We need the piece that carries a keyboard shelf on an upright steel tube. The operator slides it up and down, turns it, and locks it by hand from the front.

The tube has a 1.5 mm wall and is 44.45 mm in diameter before its powder coat, which adds 0.16 mm. Two 3 mm shelf brackets lie flat against the piece. They run forward, each splayed 35 degrees from straight ahead, with their inner faces 29 mm from the tube's axis. Each has two 6.6 mm holes, 30 mm forward of the point nearest the axis, at 812 and 851 mm above the floor.

Keep between 785 and 879 mm above the floor; the shelf lies above. Somebody may lean on the shelf with 100 N, up to 400 mm from the tube's axis. Indoor use, in sight of the customer. 300 a year.

The section is the same all the way up, so the hub is an aluminium extrusion sawn to 69 mm, with its holes drilled and tapped in a jig. An extruded bore of this size can be 0.3 mm or more out, and a coat would narrow it further, so it is extruded at 44 mm, bored out to 45.05 mm and masked for coating. Black powder coat suits its place in view.

The 45.05 mm bore leaves room for the tube's coat and still slides. A lean of 100 N at 400 mm gives 40 N m. With the lever loose, that is a pair of about 580 N on the bore's ends, over the hub's height, which a short collar would raise.

The flanks lie at the brackets' own angle, 29 mm from the axis, and leave a wall of 6.5 mm. The M6 holes sit 30 mm forward, so they end 8.8 mm short of the bore. The front is thicker, 13.5 mm, because it takes the M8 thread of a hand lever that presses on the tube. Locked, the lever holds the tube against the back of the bore, so a lean straight ahead bears on the lever's tip at 840 mm and on the bore's top edge at 866 mm. Over those 26 mm the pair is about 1,540 N, which the M8 thread carries easily.

The tube's 1.5 mm wall doesn't: under the lever's bare tip, about 6 mm across, that force takes mild steel well past its yield and dents the tube. So the hub as drawn must change. The extrusion needs a groove up the front of the bore, 24 mm wide and 4 mm deep, for a metal pad 40 mm long and curved to the tube. The lever's tip sits in a dimple in the pad and keeps it in place. That leaves 9.5 mm of M8 thread, still enough. A first hub, locked and leaned on, has to show that the tube stays unmarked.

The model, in CadQuery:

```python
"""Shelf hub."""

import math
import cadquery as cq

PITCH = {2: 0.4, 3: 0.5, 4: 0.7, 5: 0.8, 6: 1, 8: 1.25, 10: 1.5}
TUBE_D = 44.45
HUB_PLAY = 0.6
HUB_Z = (797, 866)
HUB_SPLAY = 35
HUB_SIDE = 29
HUB_BACK = 29
HUB_FRONT = 36
HUB_NOSE = 30
LEVER_Z = 840
HUB_SCREW_AT = [(30, 812), (30, 851)]
SIDES = (-1, 1)


def tap(body, plane, places, size, depth):
    """A blind thread, with its core hole three pitches deeper."""
    core = round(size - PITCH[size], 1)
    return (
        body.copyWorkplane(cq.Workplane(plane))
        .pushPoints(places)
        .cboreHole(core, size, depth, depth + 3 * PITCH[size])
    )


splay = math.radians(HUB_SPLAY)
flank = lambda y: (HUB_SIDE - y * math.sin(splay)) / math.cos(splay)
half = [(flank(HUB_BACK), HUB_BACK), (flank(8 - HUB_FRONT), 8 - HUB_FRONT), (HUB_NOSE, -HUB_FRONT)]

hub = (
    cq.Workplane("XY", origin=(0, 0, HUB_Z[0]))
    .polyline([(-x, y) for x, y in half] + half[::-1])
    .close()
    .extrude(HUB_Z[1] - HUB_Z[0])
)
hub = hub.edges("|Z").edges("<X or >X").fillet(3)
hub = hub.edges("|Z").edges("<Y or >Y").fillet(6)
hub = hub.faces(">Z").workplane(origin=(0, 0, 0)).hole(TUBE_D + HUB_PLAY)
hub = hub.copyWorkplane(cq.Workplane("XZ", origin=(0, -HUB_FRONT, LEVER_Z))).hole(8, HUB_FRONT)

for side in SIDES:
    out = cq.Vector(side * math.cos(splay), math.sin(splay), 0)
    wing = cq.Plane(
        origin=out * HUB_SIDE,
        xDir=(-math.sin(splay), side * math.cos(splay), 0),
        normal=out,
    )
    hub = tap(hub, wing, [(-side * x, z) for x, z in HUB_SCREW_AT], 6, 11)

result = hub
```
